- Housing at a welding arm's elbow. Datum: elbow axis (y), x toward the tool, z up.
- Elbow drive: 116 mm register, seat at y −66, twelve M6 on a 131 circle; 145 mm flange toward −y.
- Lower arm swings beyond y −104.
- Forearm drive: axis along x at z 155, face at x 180, 124 mm register, six M6 on a 139 circle. Its 40 mm square motor sits 36 off that axis, back to x 41.
- Round rear cover at x −165: four M4 on a 111 circle. Behind it, an M5 earth screw at x −151, z 120.
- Slot in the hub's face at x −81, for the 6 mm key that sets the elbow's zero.
- Cable plate, outer face at y −92: 44 mm conduit opening at x 99, z 122; two lead glands at (84, 196) and (116, 176).
- Wire feeder shelf, about 10 kg with its load: M6 at x −70 and 130, y ±28, z 236.
- Peak 600 N m; every kilogram loads the shoulder. 120 a year.

Two crossing drives, a cable entry and a feeder seat need one stiff hollow body, and its mass hangs on the shoulder. So it is sand-cast in A356, little more than a third the density of iron.

A barrel lies over a 176 mm hub, joined by a hollow neck that lets cables pass between them. The forearm motor's far corner is 58.6 from the barrel's axis, so the barrel is cored to a 62 mm radius or more beside it, with walls of 7 to 10 mm.

After draft, the hub keeps about 11 mm round the 148 recess for the elbow drive, but just under 6 beside the recess's floor, where the neck's hollow runs over it. At 600 N m even a whole ring that thin would see only 3 MPa of shear. The hub's face is at y −96, 8 clear of the lower arm. A flat box on the same side carries a 4 mm cable plate, with its seat milled at y −88.

The feeder stands on two separate pads, so only small faces need milling. The pads are thick places in the casting and want chills. So does the hub's front ring, which is cast about 31 mm thick before the recess is milled out and holds the elbow drive's threads. The barrel's sides are flattened to 149 for the mill's jaws.

CAD program (CadQuery, mm):

```python
"""Elbow."""

import math
import cadquery as cq

PITCH = {4: 0.7, 5: 0.8, 6: 1}
TAP_DRILL = {4: 3.3, 5: 4.2, 6: 5}
LEAD = 0.5  # lead-in chamfer on seats and spigots
DRAFT = 1.5
STOCK = 3  # machining stock on castings
DRILL_POINT = 140
MIDDLE = [(0, 0)]


def ring(d, count, first=0):
    """Points on a bolt circle."""
    return [(d / 2 * math.cos(a), d / 2 * math.sin(a)) for k in range(count) for a in [math.radians(first + 360 * k / count)]]


def corners(w, h, x=0, y=0):
    return [(x + i * w / 2, y + j * h / 2) for i, j in ((-1, -1), (1, -1), (1, 1), (-1, 1))]


def top(z, x=0, y=0):
    return cq.Plane((x, y, z), (1, 0, 0), (0, 0, 1))


def near(y, x=0, z=0):
    """A face that looks toward -Y; its own x and y are X and Z."""
    return cq.Plane((x, y, z), (1, 0, 0), (0, -1, 0))


def front(x, y=0, z=0):
    """A face that looks toward +X; its own x and y are Y and Z."""
    return cq.Plane((x, y, z), (0, 1, 0), (1, 0, 0))


def rear(x, y=0, z=0):
    """A face that looks toward -X; its own x and y are -Y and Z."""
    return cq.Plane((x, y, z), (0, -1, 0), (-1, 0, 0))


def placed(body, on):
    return cq.Workplane(obj=body.val().moved(cq.Location(on)))


def spun(points):
    """A body of revolution about Z from (radius, z) corners."""
    return cq.Workplane("XZ").polyline(points).close().revolve(360, (0, 0, 0), (0, 1, 0))


def cutters(tool, on, at):
    """The same tool at each of these points of a face."""
    return cq.Workplane(on).pushPoints(at).eachpoint(lambda loc: tool.val().moved(loc), True)


def pocket(on, size, depth, at=MIDDLE, above=0):
    """size is a diameter or (length, width, corner radius)."""
    floor = cq.Workplane("XY", origin=(0, 0, -depth))
    if isinstance(size, tuple):
        w, h, r = size
        tool = floor.rect(w, h).extrude(depth + above).edges("|Z").fillet(r)
    else:
        tool = floor.circle(size / 2).extrude(depth + above)
    return cutters(tool, on, at)


def faced(on, size, above=2 * STOCK, at=MIDDLE):
    return pocket(on, size, 0, at, above)


def seat(on, d, depth, at=MIDDLE):
    r = d / 2
    return cutters(spun([(0, 0), (r + LEAD, 0), (r, -LEAD), (r, -depth), (0, -depth)]), on, at)


def zero_slot(on, x, depth):
    """A 6 mm key goes into the slots of two links when their axis is at zero."""
    return pocket(on, (24, 6, 2.9), depth, [(x, 0)])


def tapped(on, at, m, depth):
    r, core, floor = m / 2, TAP_DRILL[m] / 2, -(depth + 2 * PITCH[m])
    tip = floor - core / math.tan(math.radians(DRILL_POINT / 2))
    return cutters(spun([(0, 0), (r, 0), (r, -depth), (core, -depth), (core, floor), (0, tip)]), on, at)


def tapped_through(on, at, m, depth):
    return pocket(on, m, depth, at)


def panel(w, h, r, x=0, y=0):
    return cq.Sketch().push([(x, y)]).rect(w, h).reset().vertices().fillet(r).reset()


def disc(d):
    return cq.Sketch().circle(d / 2)


def drafted(flat, on, up, down=0, edge=0):
    """A boss that rises from the parting plane both ways with draft; edge rounds its rims."""

    def half(high):
        body = cq.Workplane("XY").placeSketch(flat).extrude(high, taper=DRAFT)
        return body.faces(">Z").edges().fillet(edge) if edge else body

    body = half(up)
    if down:
        body = body.union(half(down).mirror("XY"))
    return placed(body, on)


def section(x, y0, y1, z0, z1, n, slope):
    """The outline across X at x, widest on the parting z = 0. n: 2 an ellipse, 6 nearly square."""
    y, half, edges = (y0 + y1) / 2, (y1 - y0) / 2, []
    for high in (z1, z0):
        lean = min(slope * abs(high), 0.6 * half)
        turns = [k * math.pi / 400 for k in range(401)]
        rise = [abs(math.sin(t)) ** (2 / n) if 0 < k < 400 else 0 for k, t in enumerate(turns)]
        fine = [cq.Vector(x, y + (half - lean * r) * math.copysign(abs(math.cos(t)) ** (2 / n), math.cos(t)), high * r) for t, r in zip(turns, rise)]
        run = [0]
        for a, b in zip(fine, fine[1:]):
            run.append(run[-1] + (b - a).Length)
        points = [fine[0]]
        for k in range(1, 12):
            s = run[-1] * k / 12
            i = max(j for j, length in enumerate(run) if length <= s)
            points.append(fine[i] + (fine[i + 1] - fine[i]) * ((s - run[i]) / (run[i + 1] - run[i])))
        points.append(fine[-1])
        ways = [cq.Vector(0, -lean, way * high).normalized() * (run[-1] / 12) for way in (1, -1)]
        edges.append(cq.Edge.makeSpline(points, tangents=ways, parameters=list(range(13)), scale=False))
    return cq.Wire.assembleEdges(edges)


def even(rows, count=14):
    """Rows at even steps, on curves that pass through the given ones and never overshoot them."""
    steps = [b[0] - a[0] for a, b in zip(rows, rows[1:])]
    rates = [[(v - u) / h for u, v in zip(a, b)] for a, b, h in zip(rows, rows[1:], steps)]
    slopes = [rates[0], *([2 * p * q / (p + q) if p * q > 0 else 0 for p, q in zip(a, b)] for a, b in zip(rates, rates[1:])), rates[-1]]
    out = []
    for i in range(count):
        s, k = i * sum(steps) / (count - 1), 0
        while k < len(steps) - 1 and s > steps[k]:
            s, k = s - steps[k], k + 1
        t, h = s / steps[k], steps[k]
        out.append([(1 + 2 * t) * (1 - t) ** 2 * a + t * (1 - t) ** 2 * h * p + t * t * (3 - 2 * t) * b + t * t * (t - 1) * h * q
                    for a, b, p, q in zip(rows[k], rows[k + 1], slopes[k], slopes[k + 1])])
    return out


def lofted(rows, at):
    """A smooth body through rows (x along, y0, y1, z0, z1, n); "at" says where X, Y and Z lie."""
    slope = math.tan(math.radians(2 * DRAFT))
    return cq.Workplane(obj=cq.Solid.makeLoft([section(*row, slope).moved(cq.Location(at)) for row in even(rows)]))


PARTING = near(0)  # the links' moulds part on the arm's middle plane
UPRIGHT = cq.Plane((0, 0, 0), (0, 0, 1), (0, 1, 0))  # rows (Z, X from, X to, Y from, Y to, n)
ELBOW_RISE = 155  # the elbow's axis (J3) to the forearm's (J4)
HUB_Y = -110  # the output faces of the shoulder's drive (J2) and the elbow's (J3)
ZERO_SLOTS = (102, -81)  # from J2 and from J3, along X; each runs out at its hub's rim, where the key goes in


class SMALL:
    """The elbow's cycloidal drive."""

    od, seat, cup, pcd, screw = 145, 44, 116, 131, 6


CASE_SCREWS = 12


def case_holes(unit):
    return ring(unit.pcd, CASE_SCREWS, 15)


def cup_seat(on, unit, depth):
    """The bore and bolt circle that take a cycloidal drive."""
    return [seat(on, unit.cup, depth), tapped(on, case_holes(unit), unit.screw, 2 * unit.screw + 2)]


BARREL = [(-165, 63), (-150, 66), (30, 69), (120, 77), (180, 77)]  # X, radius
BARREL_REAR, BARREL_FRONT = BARREL[0][0], BARREL[-1][0]
BARREL_BORE, REAR_BORE = 124, 96
BARREL_SCREWS, REAR_SCREWS = ring(139, 6, 30), ring(111, 4, 45)
ELBOW_HUB_D, ELBOW_FACE, ELBOW_BACK = 176, -96, 14
NECK_ROWS = [(10, -80, 84, -84, 9, 5), (60, -66, 112, -82, 11, 4.5), (100, -62, 142, -76, 30, 4), (150, -66, 160, -58, 52, 3.5)]
NECK_ROOM_ROWS = [(30, -64, 86, -74, 2, 5), (60, -57, 103, -73, 3, 4.5), (100, -53, 130, -67, 21, 4), (125, -54, 136, -55, 32, 3.7)]
BARREL_FLATS = 149  # for the mill's jaws
SIDE_BOX_X, SIDE_BOX_Z, SIDE_BOX, SIDE_BOX_Y = 100, 152, (92, 146), -92
GLAND_PLATE_T, GLAND_PLATE_SCREWS = 4, [(126, 208), (74, 164)]  # the conduit flange's four screws hold it too
SIDE_BOX_FACE = SIDE_BOX_Y + GLAND_PLATE_T
CONDUIT_AT, CONDUIT_BORE, CONDUIT_SCREWS = (99, 122), 44, corners(52, 52)
BARREL_PADS, BARREL_PADS_OUT = [(-112, 152), (-24, 152)], (71, 72.5)
ELBOW_EARTH = rear(BARREL_REAR + 14, 0, ELBOW_RISE - 35)  # on a boss behind the rear cap
GLAND_WINDOW = near(SIDE_BOX_FACE, SIDE_BOX_X, 186).rotated((0, 0, -32))  # behind both glands
FEEDER_Z, FEEDER_PADS, FEEDER_GAUGE = 236, (-70, 130), 56
FEEDER_BOLTS = [(x, side * FEEDER_GAUGE / 2) for x in FEEDER_PADS for side in (-1, 1)]
J4_AXIS = front(0, 0, ELBOW_RISE)
BARREL_MOUTH = front(BARREL_FRONT, 0, ELBOW_RISE)
ELBOW_SEAT = near(HUB_Y + SMALL.seat)
ELBOW_CUTS = [
    faced(near(ELBOW_FACE), ELBOW_HUB_D + 4), pocket(near(ELBOW_FACE), SMALL.od + 3, HUB_Y + SMALL.seat - ELBOW_FACE),
    *cup_seat(ELBOW_SEAT, SMALL, 28), zero_slot(near(ELBOW_FACE), ZERO_SLOTS[1], 6),
    faced(near(SIDE_BOX_FACE, SIDE_BOX_X, SIDE_BOX_Z), (SIDE_BOX[0] + 6, SIDE_BOX[1] + 6, 11)),
    pocket(near(SIDE_BOX_FACE, *CONDUIT_AT), CONDUIT_BORE, 9), tapped_through(near(SIDE_BOX_FACE, *CONDUIT_AT), CONDUIT_SCREWS, 4, 8),
    pocket(GLAND_WINDOW, (66, 28, 13), 9), tapped_through(near(SIDE_BOX_FACE), GLAND_PLATE_SCREWS, 4, 8),
    faced(BARREL_MOUTH, 190, 8), seat(BARREL_MOUTH, BARREL_BORE, 26),
    tapped(BARREL_MOUTH, BARREL_SCREWS, 6, 14),
    faced(rear(BARREL_REAR, 0, ELBOW_RISE), 140, 8), tapped(rear(BARREL_REAR, 0, ELBOW_RISE), REAR_SCREWS, 4, 9),
    faced(ELBOW_EARTH, 24), tapped(ELBOW_EARTH, MIDDLE, 5, 8),
    faced(top(FEEDER_Z), (40, 100, 11), at=[(x, 0) for x in FEEDER_PADS]), tapped(top(FEEDER_Z), FEEDER_BOLTS, 6, 11)]


def elbow_skin():
    ends = [(BARREL_REAR - STOCK - 2, 0), (BARREL_REAR - STOCK + 1, BARREL[0][1]), *BARREL[1:-1], (BARREL_FRONT + STOCK - 1, BARREL[-1][1]), (BARREL_FRONT + STOCK + 2, 0)]
    body = (
        placed(spun([(r, x) for x, r in ends]), J4_AXIS)
        .intersect(cq.Workplane("XY").box(600, BARREL_FLATS, 600))
        .union(lofted(NECK_ROWS, UPRIGHT))
        .union(drafted(disc(ELBOW_HUB_D), PARTING, STOCK - ELBOW_FACE, ELBOW_BACK, 3))
        .union(drafted(panel(*SIDE_BOX, 14, SIDE_BOX_X, SIDE_BOX_Z), PARTING, STOCK - SIDE_BOX_FACE, 0, 3))
    )
    for at, out in zip(BARREL_PADS, BARREL_PADS_OUT):
        body = body.union(drafted(panel(20, 20, 4, *at), PARTING, out, 0, 1.5))
    for x in FEEDER_PADS:
        body = body.union(drafted(panel(30, 50, 5, x, FEEDER_Z + STOCK - 25), PARTING, 42, 42, 3))
    return body


def elbow_room():
    mouth = BARREL_BORE / 2 - STOCK
    bore = [(BARREL_REAR - 40, 0), (BARREL_REAR - 36, REAR_BORE / 2), (BARREL_REAR + 16, REAR_BORE / 2), (BARREL_REAR + 28, 59), (30, 62), (115, 67),
            (BARREL_FRONT - 34, 67), (BARREL_FRONT - 24, mouth), (BARREL_FRONT + 36, mouth), (BARREL_FRONT + 40, 0)]
    cup = SMALL.cup / 2 - STOCK
    hub = [(0, 130), (cup - 5, 130), (cup, 100), (cup, 40), (ELBOW_HUB_D / 2 - 10, 40), (ELBOW_HUB_D / 2 - 9, 0), (ELBOW_HUB_D / 2 - 14, -45), (0, -45)]
    boss = drafted(panel(20, 42, 3, ELBOW_EARTH.origin.x - STOCK + 10, ELBOW_EARTH.origin.z - 14), PARTING, 7, 7, 2)
    neck = lofted(NECK_ROOM_ROWS, UPRIGHT).cut(drafted(disc(SMALL.od + 16), near(-40), 60))
    return (
        placed(spun([(r, x) for x, r in bore]), J4_AXIS)
        .cut(boss)
        .union(placed(spun(hub), PARTING))
        .union(drafted(panel(SIDE_BOX[0] - 14, SIDE_BOX[1] - 20, 8, SIDE_BOX_X, SIDE_BOX_Z), near(-45), -45 - SIDE_BOX_Y - 12))
        .union(neck)
    )


piece = elbow_skin().cut(elbow_room())
for tool in ELBOW_CUTS:
    piece = piece.cut(tool)

result = piece
```
